Design the shaft that joins a hydraulic motor to a plasticising screw and passes the injection thrust into a bearing. 300 a year.

Heights are from its lower end:
- Below: screw shank 24 mm, entering 50 mm and pushing up on its end face; key 8 x 7 x 40. A nut, M45 x 1.5, 9 mm of thread, draws the screw back.
- Shaft seal, bore 50, from 16 to 24 mm.
- Bearing 6211 (55 x 100 x 21) from 31.5 mm.
- Thrust bearing 51212 (60 x 95 x 26), shaft washer down, from 67 mm.
- Bearing 6009 (45 x 75 x 16) from 93.3 mm.
- Above: motor shaft 25 mm, reaching down to 67 mm, with a key 8 mm wide and 32 mm long. The motor's spigot comes down to 115.6 mm.
- Thrust 97 kN upward; torque 240 N m at most; 260 rpm.

The thrust has to leave the shaft before it reaches the motor. The two sockets are therefore blind, with 14 mm of solid steel between them. The screw pushes on that web, which shears at 97 kN over π x 24 x 14 mm², about 92 MPa. An 82 mm collar, 12.5 mm thick, hands the load to the thrust bearing.

Diameters step down both ways from the collar, so each bearing slides on from its own end. The seats are 0.01 mm over nominal.

At 240 N m the motor's key presses on its keyway with about 267 MPa, which rules out plain mild steel. I use 42CrMo4, nitrided, with the seats ground in one holding so that they run true to each other. The keyways end in blind sockets where a broach can't pass, so they are spark-eroded.

The length is 112 mm, 3.6 mm short of the motor's spigot.

CAD program (build123d, mm):

```python
"""Spindle."""

import math
from build123d import *

CUT = Mode.SUBTRACT
SEAT = 0.01


def turn(*profile, frame=Location(), mode=Mode.ADD):
    """Revolves corners (diameter, z)."""
    with BuildSketch(mode=Mode.PRIVATE) as section:
        Polygon(*[(d / 2, z) for d, z in profile], align=None)
    revolve(frame * (Plane.XZ * section.sketch), Axis(frame), mode=mode)


def block(x, y, z, r=0, edge=0, mode=Mode.ADD):
    """A box between these bounds; r rounds its upright edges, edge breaks all of them."""
    with BuildPart(mode=Mode.PRIVATE) as box:
        with Locations((sum(x) / 2, sum(y) / 2, sum(z) / 2)):
            Box(*[abs(b - a) for a, b in (x, y, z)])
        if r:
            fillet(box.edges().filter_by(Axis.Z), r)
        if edge:
            chamfer(box.edges(), edge)
    add(box.part, mode=mode)


def both(half):
    return -half, half


def stud_end(d, pitch, tip, end, shoulder):
    """A threaded end with its relief, from the tip to the shoulder."""
    lead = math.copysign(0.75 * pitch, end - tip)
    return [(0, tip), (d - 1.5 * pitch, tip), (d, tip + lead), (d, end), (d - 1.5 * pitch, end), (d - 1.5 * pitch, shoulder)]


SPINDLE_Z = 1793
SCREW_SHANK = 24
KEY_W = 8
KEYWAY = 3.3
SLIDE_Z = 1853
HUB_L = 33
RADIAL_BEARING, UPPER_BEARING, THRUST_BEARING, SPINDLE_SEAL = (55, 100, 21), (45, 75, 16), (60, 95, 26), (50, 72, 8)  # 6211, 6009, 51212: bore, outside, width
RING_FLOAT = 0.3
PRELOAD_GAP = 1.5
CAP_SPIGOT_H = 3
THRUST_BEARING_Z = 1860
BEARINGS_Z = SLIDE_Z - HUB_L + CAP_SPIGOT_H + PRELOAD_GAP, THRUST_BEARING_Z + THRUST_BEARING[2] + RING_FLOAT  # the upper one stands just over the thrust bearing's housing washer
SPINDLE_L, SPINDLE_STUD, SCREW_SOCKET, MOTOR_SHAFT, MOTOR_SOCKET = 112, (45, 1.5, 0, 8), 50, 25, 48

radial, thrust, neck, top = RADIAL_BEARING[0] + SEAT, THRUST_BEARING[0] + SEAT, UPPER_BEARING[0] + SEAT, SPINDLE_L
lower, collar, upper, floor = BEARINGS_Z[0] + RADIAL_BEARING[2] - SPINDLE_Z, THRUST_BEARING_Z - SPINDLE_Z, BEARINGS_Z[1] - SPINDLE_Z, top - MOTOR_SOCKET
land, step = SPINDLE_SEAL[0], BEARINGS_Z[0] - SPINDLE_Z - 2
with BuildPart() as spindle:
    turn((SCREW_SHANK + 1, 0), *stud_end(*SPINDLE_STUD, 11)[1:], (land - 2, 11), (land, 13), (land, step - 2), (radial, step + 2), (radial, lower),
         (64, lower), (64, lower + 2), (82, lower + 2), (82, collar), (thrust, collar),
         (thrust, collar + 18), (52, collar + 24), (52, upper), (neck, upper), (neck, top - 1), (neck - 2, top), (MOTOR_SHAFT + 2, top), (MOTOR_SHAFT, top - 1), (MOTOR_SHAFT, floor),
         (0, floor), (0, SCREW_SOCKET), (SCREW_SHANK, SCREW_SOCKET), (SCREW_SHANK, 0.5))
    for d, span in ((SCREW_SHANK, (0, SCREW_SOCKET - 3)), (MOTOR_SHAFT, (floor + 3, top))):
        block((0, d / 2 + KEYWAY), both(KEY_W / 2), span, mode=CUT)

result = spindle.part
```
